- One of two opposed fingers that carry a full paper cup, 0.4 kg, upright.
- Datum: the rear edge of the jaw's seat for y, along the tool; the gripper's centre plane for x.
- Seat: 16 × 16 mm, at x = 20 when the largest cup is held. M3 threads form a 9 mm square, at y = 3 and 12.
- Cup centre: x = 0, y = 61.5. The largest cup is Ø89 at the height where it is carried, 7 mm below its top, and narrows downward by 0.15 mm in radius per mm.
- From that position each jaw closes by 6 mm and opens by 14. Cups down to Ø80 must be held too.
- The fingers approach and leave by a level move along y.
- Force: 30 N in use, 80 N at peak.
- Hot drinks, splashes, frequent wiping.
- 1,000 a year.

The cup widens upward, so the finger's upper edge can carry it. I curve the inside to a 44.5 mm radius for the Ø89 cup. A smaller cup would touch only the middle of that arc and could roll, so the middle is relieved by 2.5 mm. The two fingers then hold it on four edges, down to Ø79.

The front edge ends 35° past the cup's middle and flares out to a Ø5 bead. Open, the fingers leave about 100 mm, enough to pass the cup level.

One outline, 16 mm high, is milled from 7075-T6, tumbled and anodised. The wall is 6 mm behind the relief and 8.5 mm at the gripping edges. The root is 7 mm thick.

Its weakest section runs through the outer screw holes, 49.5 mm from the cup's centre: 80 × 49.5 / (9.2 × 6.9² / 6) = 54 MPa. That leaves ample strength for knocks.

The 3.5 mm fillet between the root and the outer arc starts at y = 13.9, but the Ø5.5 head of an M3 cap screw at y = 12 reaches 14.75, and would ride up on the fillet by 0.1 mm. So the two outer holes have Ø6.5 spot faces. They are sunk 0.1 mm into the root's outer face, so that the cutter cleans up the whole seat, and leave the root 6.9 mm thick there.

The part in FreeCAD (millimetres):

```python
"""Finger. The solid has X out from the gripper's middle, Y up and Z along the tool; the brief's y = 0 lies at z = 110.5."""

import math
import FreeCAD as App
import Part
from FreeCAD import Vector

LEAD_IN = 0.5
M3_CLEAR = 3.4
GRIPPER_END = 110
JAW_AT = 13
JAW = 7
FINGER, FINGER_HEIGHT, FINGER_R, FINGER_WALL, FINGER_CORNER = 7, 16, 44.5, 8.5, 3.5
FINGER_EDGE_ANGLE, FINGER_TIP_ANGLE, FINGER_BEAD = 35, 42, 2.5  # from its gripping edge each finger flares out to a bead
HOLLOW_ANGLE, HOLLOW = 31, 2.5  # each finger is relieved in its middle, so that a smaller cup rests on four edges
FINGER_HOLE_Z, FINGER_HOLE_PITCH, FINGER_MIDDLE_HOLE = 118, 9, 4
FINGER_SPOT, FINGER_SPOT_SINK = 6.5, 0.1  # spot faces that keep the outer screws' heads off the fillet
CUP_AT = 172


def polar(r, angle):
    return Vector(r * math.cos(math.radians(angle)), 0, r * math.sin(math.radians(angle)))


def holes(places, d, depth):
    """Holes that go down from each place, along -X."""
    return [Part.makeCylinder(d / 2, depth, place, Vector(-1, 0, 0)) for place in places]


def finger_holes(x, way):
    """Two corners of the finger seat's square of holes, on a face that looks along X."""
    half = FINGER_HOLE_PITCH / 2
    return [Vector(x, s * way * half, FINGER_HOLE_Z - s * half) for s in (1, -1)]


FINGER_ROOT = JAW_AT + JAW


def finger_outline():
    """The finger seen from above: X out from the gripper's middle, Z along the tool."""
    def round_cup(r, angle):
        return polar(r, angle) + Vector(0, 0, CUP_AT)

    def line(a, b):
        return Part.LineSegment(a, b).toShape()

    def arc(a, middle, b):
        return Part.Arc(a, middle, b).toShape()

    def corner(a, centre, b):
        """The fillet from a to b around its centre."""
        towards = (a - centre) + (b - centre)
        return arc(a, centre + towards * (FINGER_CORNER / towards.Length), b)

    start, outer, outside = GRIPPER_END + LEAD_IN, FINGER_R + FINGER_WALL, FINGER_ROOT + FINGER
    throat_angle = -math.degrees(math.acos(FINGER_ROOT / FINGER_R))
    throat = round_cup(FINGER_R, throat_angle)
    edge, bead = round_cup(FINGER_R, FINGER_EDGE_ANGLE), round_cup(outer, FINGER_TIP_ANGLE)
    slope = bead - edge
    flare = math.asin(FINGER_BEAD / slope.Length)
    flare_end = edge + polar(slope.Length * math.cos(flare), math.degrees(math.atan2(slope.z, slope.x) + flare))
    hollow = round_cup(FINGER_R, HOLLOW_ANGLE), round_cup(FINGER_R + HOLLOW, 0), round_cup(FINGER_R, -HOLLOW_ANGLE)

    # fillet between the seat and the outer arc
    fillet_r = outer + FINGER_CORNER
    heel_angle = -math.degrees(math.acos((outside + FINGER_CORNER) / fillet_r))
    heel_centre = round_cup(fillet_r, heel_angle)
    heel_start = Vector(outside, 0, heel_centre.z)
    heel_end = round_cup(outer, heel_angle)

    # fillet between the outer arc and the bead
    reach = FINGER_BEAD + FINGER_CORNER
    tip_angle = FINGER_TIP_ANGLE - math.degrees(
        math.acos((outer**2 + fillet_r**2 - reach**2) / (2 * outer * fillet_r)))
    tip_centre = round_cup(fillet_r, tip_angle)
    tip_start = round_cup(outer, tip_angle)
    tip_end = bead + (tip_centre - bead) * (FINGER_BEAD / reach)

    root_start, outside_start = Vector(FINGER_ROOT, 0, start), Vector(outside, 0, start)
    return Part.Face(Part.Wire([
        line(throat, root_start),
        line(root_start, outside_start),
        line(outside_start, heel_start),
        corner(heel_start, heel_centre, heel_end),
        arc(heel_end, round_cup(outer, 0), tip_start),
        corner(tip_start, tip_centre, tip_end),
        arc(tip_end, bead + polar(FINGER_BEAD, FINGER_TIP_ANGLE), flare_end),
        line(flare_end, edge),
        arc(edge, round_cup(FINGER_R, (FINGER_EDGE_ANGLE + HOLLOW_ANGLE) / 2), hollow[0]),
        arc(*hollow),
        arc(hollow[2], round_cup(FINGER_R, (throat_angle - HOLLOW_ANGLE) / 2), throat),
    ]))


def make_finger():
    outline = finger_outline().translated(Vector(0, -FINGER_HEIGHT / 2, 0))
    piece = outline.extrude(Vector(0, FINGER_HEIGHT, 0))
    outside = FINGER_ROOT + FINGER
    tools = holes(finger_holes(outside, 1) + finger_holes(outside, -1), M3_CLEAR, FINGER)
    outer_holes = [finger_holes(outside, way)[1] for way in (1, -1)]
    tools += holes([place + Vector(1, 0, 0) for place in outer_holes], FINGER_SPOT, 1 + FINGER_SPOT_SINK)
    tools += holes([Vector(outside, 0, FINGER_HOLE_Z)], FINGER_MIDDLE_HOLE, FINGER)
    for tool in tools:
        piece = piece.cut(tool)
    return piece


result = make_finger()
Part.show(result)
```
